At the elbow of a precision pantograph, a hand lever turns in a fork on two ball bearings, and this shaft joins the lever to their inner rings without any play. Counted down from the upper bearing's top face, it passes through that inner ring (5 mm), the lever's eye (9 mm), a shim (1 mm), the lower inner ring (5 mm) and another shim (1 mm), all with bores of 6 mm or slightly more, and must clamp this stack while the outer rings, which start outside the inner rings' 8.5 mm diameter, stay free. It is put in from above once the bearings are pressed into the fork. A lift of 30 N at the lever's ball, 224 mm away, loads each bearing sideways with 30 x 224 / 15 = 448 N; the instrument is used indoors, and 100 shafts a year are required.

Play at this joint would show up at the tool, so the shaft works as a clamp bolt: a head above and an M5 thread for a thin nut below squeeze the 21 mm stack solid. The journal can then be a slip fit, ground to 5.99 mm, and goes in without force on the bearings.

I turn it from aged 17-4PH bar and grind the journal. To hold a ring still by friction on its two faces takes 448 / (2 x 0.15) = 1490 N, which is 139 MPa in the 3.7 mm undercut, well within this steel. Between lever and lower bearing the journal bends with 448 x 3.5 / 21.1 = 74 MPa.

Under the 13 mm head a step of 8.5 mm diameter, 0.5 mm high, touches only the inner ring. The undercut takes up the last 2 mm of the stack, so the nut clamps before it runs out of thread. A slot in the head, 1.2 mm wide, holds the shaft while the nut is tightened.

The model, in FreeCAD:

```python
"""Elbow shaft."""

import FreeCAD as App
import Part
from FreeCAD import Vector

RELIEF = {3: (2.2, 1.2), 4: (2.9, 1.5), 5: (3.7, 2), 6: (4.4, 2), 8: (6.9, 1.5)}  # thread undercuts: diameter, width
BEARING_696 = {"bore": 6, "inner_ring": 8.5, "outside": 15, "width": 5, "flange": 17, "flange_t": 1.2}
JOURNAL_SLIP = 0.01
LINK_GAP = 1
ELBOW_Z = (-13, 7)
ELBOW_SHAFT = (BEARING_696, ELBOW_Z[1] - ELBOW_Z[0] + LINK_GAP, 5, 3.5)
SHAFT_BAR, SHAFT_HEAD, SHAFT_LEAD, SHAFT_SLOT = 13, 2.5, 0.4, (1.2, 1)


def turned(points):
    """An outline in radius and z, revolved about z."""
    corners = [Vector(r, 0, z) for r, z in points]
    face = Part.Face(Part.makePolygon(corners + corners[:1]))
    return face.revolve(Vector(0, 0, 0), Vector(0, 0, 1), 360)


def relief(size, shoulder):
    """The undercut of a thread that lies below a shoulder on the z axis."""
    neck, width = RELIEF[size]
    return [(neck / 2, shoulder), (neck / 2, shoulder - width), (size / 2, shoulder - width)]


def driver_slot(top, width, depth):
    """Along x, in a head on the z axis."""
    return Part.makeBox(20, width, depth, Vector(-10, -width / 2, top - depth))


def make_shaft(bearing, grip, thread, thread_length):
    """Slips through two inner rings, the lever's eye and two shims, which its nut clamps solid; no bending reaches the thread. z = 0 is the shoulder of its head."""
    journal = (bearing["bore"] - JOURNAL_SLIP) / 2
    shoulder = bearing["inner_ring"] / 2
    head = min(bearing["outside"], SHAFT_BAR) / 2
    length, end = grip - RELIEF[thread][1], -grip - thread_length
    shaft = turned([(0, SHAFT_HEAD), (head - 0.3, SHAFT_HEAD), (head, SHAFT_HEAD - 0.3), (head, 0.5),
                    (shoulder, 0.5), (shoulder, 0), (journal, 0), (journal, SHAFT_LEAD - length),
                    (journal - 0.15, -length)]
                   + relief(thread, -length)
                   + [(thread / 2, end + 0.5), (thread / 2 - 0.5, end), (0, end)])
    return shaft.cut(driver_slot(SHAFT_HEAD, *SHAFT_SLOT))


result = make_shaft(*ELBOW_SHAFT)
Part.show(result)
```
